- Tyre for a robot with four fixed wheels, which turns by dragging them sideways over lab floors.
- Datum: the tyre's middle plane and axis.
- Rim: bead seats 60.6 in diameter, between lips of 64. The lips' inner faces are at ±17.5, their outer faces at ±19.2. The tyre is glued to it.
- A foam ring inside carries the load: 77 outside, 26 wide.
- One turn must cover 267 mm, for 1.0 m/s at 225 rpm.
- The robot's side wall is 22 from the middle plane.
- Load: 19 N in normal use, 114 N at worst, with a friction of about 0.8 wanted.
- Smooth floors, carpet and cable covers; indoors.
- 2,000 a year.

The distance per turn fixes the outside diameter at 85 mm. A width of 40 mm leaves 2 mm to the side wall.

Natural rubber gives the grip and stands the scrubbing. The tyre is pressed and cured between two sidewall plates and four tread segments, then stretched off its core. It has to be hollow for the foam, and rubber allows that undercut.

The crown is 2.8 mm thick and leaves a room of 79.4 mm diameter, so the 77 mm foam ring has 1.2 mm of play at its middle and touches the arched crown at its edges. The tread is arched: it falls 2 mm toward each shoulder. On a hard floor the contact stays near the middle, which eases the turn on the spot.

The grooves are only 0.8 mm deep, which leaves 2 mm of rubber under them. Twenty swept grooves run out over each shoulder, the two sides offset by half a pitch.

Each bead is 2.5 mm wide, sits on the rim's 60.6 mm seat and bears against the inside of the lip. Its bore equals the seat, so it is the glue that keeps the tyre from turning on the rim.

CAD program (FreeCAD, mm):

```python
"""Tyre."""

import FreeCAD as App
import Part
from FreeCAD import Vector

TYRE_D = 85
TYRE_W = 40
TYRE_WALL = 2.8
TREAD_COUNT = 20
TREAD_DEPTH = 0.8
TREAD_EDGE = 13.5
RIM_D = 64
RIM_W = 38.4
RIM_LIP = 1.7
RIM_SEAT_D = 60.6

ORIGIN = Vector(0, 0, 0)
AXIS = Vector(0, 0, 1)


def tyre_section(sunk=0):
    """Half the tyre's section, filled to the axis; sunk gives the floor of the grooves."""
    r, w = TYRE_D / 2 - sunk, TYRE_W / 2
    crown_r = (15.5**2 + 2**2) / (2 * 2)
    start, end = Vector(r - 2, 0, 15.5), Vector(r - 5, 0, w - 1)
    # the shoulder arc is tangent to the crown, so its centre lies on the crown's radius
    inward = (Vector(r - crown_r, 0, 0) - start).normalize()
    chord = end - start
    shoulder_r = chord.dot(chord) / (2 * chord.dot(inward))
    centre = start + inward * shoulder_r
    middle = centre + ((start - centre) + (end - centre)).normalize() * shoulder_r

    def low(p):
        return Vector(p.x, 0, -p.z)

    crown = Part.Arc(low(start), Vector(r, 0, 0), start).toShape()
    upper = Part.Arc(start, middle, end).toShape()
    lower = Part.Arc(low(end), low(middle), low(start)).toShape()
    sides = Part.makePolygon([
        end, Vector(RIM_D / 2 + 0.2, 0, w), Vector(0, 0, w),
        Vector(0, 0, -w), Vector(RIM_D / 2 + 0.2, 0, -w), low(end),
    ])
    return Part.Face(Part.Wire([crown, upper] + sides.Edges + [lower]))


def tread_groove():
    """One swept groove, from beside the centre line out over the shoulder."""
    def p(y, z):
        return Vector(TYRE_D / 2 - 8, y, z)

    outer = Part.Arc(p(-10, 2), p(1.5, 5.8), p(10.6, TREAD_EDGE)).toShape()
    end = Part.makePolygon([p(10.6, TREAD_EDGE), p(11.6, 17.5), p(10.9, 17.5), p(9.9, TREAD_EDGE + 0.3)])
    inner = Part.Arc(p(9.9, TREAD_EDGE + 0.3), p(0.9, 6.7), p(-10.2, 3)).toShape()
    start = Part.makeLine(p(-10.2, 3), p(-10, 2))
    groove = Part.Face(Part.Wire([outer] + end.Edges + [inner, start])).extrude(Vector(9, 0, 0))
    # the floor's seam lies on the far side of the tyre
    floor = tyre_section(TREAD_DEPTH).rotated(ORIGIN, AXIS, 180).revolve(ORIGIN, AXIS, 360)
    return groove.cut(floor)


def tyre_room():
    """The section of the air inside the tyre and its beads."""
    r, bead, seat = TYRE_D / 2 - TYRE_WALL, RIM_W / 2 - RIM_LIP, RIM_SEAT_D / 2
    side = [(r - 1.8, 14.8), (r - 3.4, 16.4), (RIM_D / 2 + 2, 16.6), (RIM_D / 2, bead - 2.5), (seat, bead - 2.5),
            (seat, bead), (RIM_D / 2 + 0.2, bead), (RIM_D / 2 + 0.2, TYRE_W / 2), (0, TYRE_W / 2)]
    points = [Vector(x, 0, z) for x, z in side] + [Vector(x, 0, -z) for x, z in reversed(side)]
    crown = Part.Arc(points[-1], Vector(r, 0, 0), points[0]).toShape()
    return Part.Face(Part.Wire([crown] + Part.makePolygon(points).Edges))


def ring(x, z, width, height):
    """A ring of rectangular section, centred on x, z."""
    x0, x1 = x - width / 2, x + width / 2
    z0, z1 = z - height / 2, z + height / 2
    section = Part.makePolygon([Vector(x0, 0, z0), Vector(x1, 0, z0), Vector(x1, 0, z1), Vector(x0, 0, z1), Vector(x0, 0, z0)])
    return Part.Face(section).revolve(ORIGIN, AXIS, 360)


left = tread_groove()
right = left.mirror(ORIGIN, AXIS).rotated(ORIGIN, AXIS, 180 / TREAD_COUNT)

tyre = tyre_section().revolve(ORIGIN, AXIS, 360)
tyre = tyre.cut(tyre_room().revolve(ORIGIN, AXIS, 360))

rings = [ring(TYRE_D / 2, 0, 2 * TREAD_DEPTH, 1)]
for side in (-1, 1):
    rings.append(ring(TYRE_D / 2 - 1.5, side * (TREAD_EDGE + 0.5), 1.2, 0.6))
tyre = tyre.cut(rings)

grooves = []
for i in range(TREAD_COUNT):
    angle = 3 + i * 360 / TREAD_COUNT
    grooves += [groove.rotated(ORIGIN, AXIS, angle) for groove in (left, right)]
tyre = tyre.cut(grooves)

result = tyre
Part.show(result)
```
